At the top of a quadcopter's antenna mast sits a head that splits down its middle. You design the right half; the left half carries the screw heads.

Datum: the mast's axis at the height of the antenna sheet's centre, x forward, y left, z up; the split is y = 0. The mast is a 6 mm rod that ends at z -1 and is bonded in. The upright sheet is 2 thick and lies on the split. Its waist, 9 wide, is centred on x -29 and has a 2.2 hole there. A 1.8 mm steel wire, 205 long and 4 g, starts at (-47, -1.5, -3.5) and points right, swept 11° forward.

M2 screws cross at (x, z) = (4, 8.5), (-7, -5.5), (-29, 0) and (-56, 2), and end at y -6. Two thin antenna leads climb ahead of the mast and must reach sheet and wire under cover. Keep it light. 300 a year.

The half must clamp a sheet, hold two rods and hide two leads, all at the tip of a thin mast. Printed PA12 is light and takes these crossing shapes in one piece.

The mating face stands 0.2 mm back from the split, while the recess for the sheet is 1 mm deep from the split. So the screws squeeze the 2 mm sheet before the halves meet. One screw passes through the sheet's hole and fixes its height.

The mast's half bore is 6.1 across for adhesive and covers the last 12.5 mm of the rod. The wire is bonded into a 2 mm bore in a small boss, which gives it about 7 mm of grip; without adhesive it would slide out. Its weight, 0.04 N about 98 mm out, bends it with only 4 N mm.

A channel 2.8 deep brings the leads round the mast to both antennas. Hexagonal pockets of 4.1 hold the M2 nuts, so one key closes the head. Behind the mast the half thins from 7.5 to 6 mm.

CAD program (OpenSCAD, mm):

```openscad
// Right head.

$fn = 96;

CLEAR = 2.3;  // clearance holes
MAST_D = 6;
MAST_Z = 219;
MAST_L = 150;
HEAD_Z = 370;
HEAD_HALF = 7.5;
HEAD_SEAT = 4;
HEAD_PROFILE = [[12, 12], [-6, 12], [-10, 9.5], [-62, 9.5], [-62, -7], [-13, -7], [-3, -13.5], [12, -13.5]];
HEAD_SCREWS = [[4, 8.5], [-7, -5.5], [-29, 0], [-56, 2]];
BOW_X = -29;
BOW_WAIST = 9;
BOW_T = 2;
ROD_AT = [-47, -1.5, -3.5];
ROD_D = 1.8;
ROD_SWEEP = 11;
WAY = [[10.5, -15], [10.5, 0], [3, 5.5], [-10, 7.5], [-51, 7.5], [-51, -5.5], [-37, -5.5], [-34, 2.5], [-4, 0.5], [4.5, 0.5], [4.5, -15]];

// Extrudes an XZ profile from y = -y0 to y = -y1.
module side_slab(y0, y1) {
    translate([0, -y0, 0])
        rotate([90, 0, 0])
            linear_extrude(y1 - y0)
                children();
}

module rod_place() {
    translate(ROD_AT)
        rotate([0, 0, ROD_SWEEP])
            rotate([90, 0, 0])
                children();
}

module head_profile() {
    difference() {
        offset(r = -1.5) offset(delta = 1.5)
            offset(r = 1.5) offset(delta = -1.5)
                polygon(HEAD_PROFILE);
        // round the rear end
        difference() {
            translate([-63, -8]) square([7, 18.5]);
            hull()
                for (y = [-7 + 6, 9.5 - 6])
                    translate([-62 + 6, y]) circle(6);
        }
    }
}

// The halves are bonded round the mast and squeeze the bow tie.
module head_half() {
    difference() {
        union() {
            difference() {
                side_slab(0.2, HEAD_HALF) head_profile();
                translate([BOW_X - BOW_WAIST / 2 - 0.15, -BOW_T / 2, -20])
                    cube([BOW_WAIST + 0.3, BOW_T, 40]);
                translate([0, 0, -20])
                    linear_extrude(40)
                        polygon([[-6, -HEAD_HALF], [-14, -6], [-70, -6], [-70, -9], [-6, -9]]);
            }
            rod_place()
                translate([0, 0, 2]) cylinder(d = 5.5, h = 6.5);
        }
        rod_place()
            translate([0, 0, -2]) cylinder(d = ROD_D + 0.2, h = 11);
        translate([0, 0, -20])
            cylinder(d = MAST_D + 0.1, h = MAST_Z + MAST_L - HEAD_Z + 20);
        side_slab(-9, 9)
            for (p = HEAD_SCREWS)
                translate(p) circle(d = CLEAR);
        side_slab(0, 2.8) polygon(WAY);  // way of the leads
    }
}

difference() {
    head_half();
    side_slab(HEAD_SEAT, 9)
        for (p = HEAD_SCREWS)
            translate(p) circle(d = 4.1 / cos(30), $fn = 6);
}
```
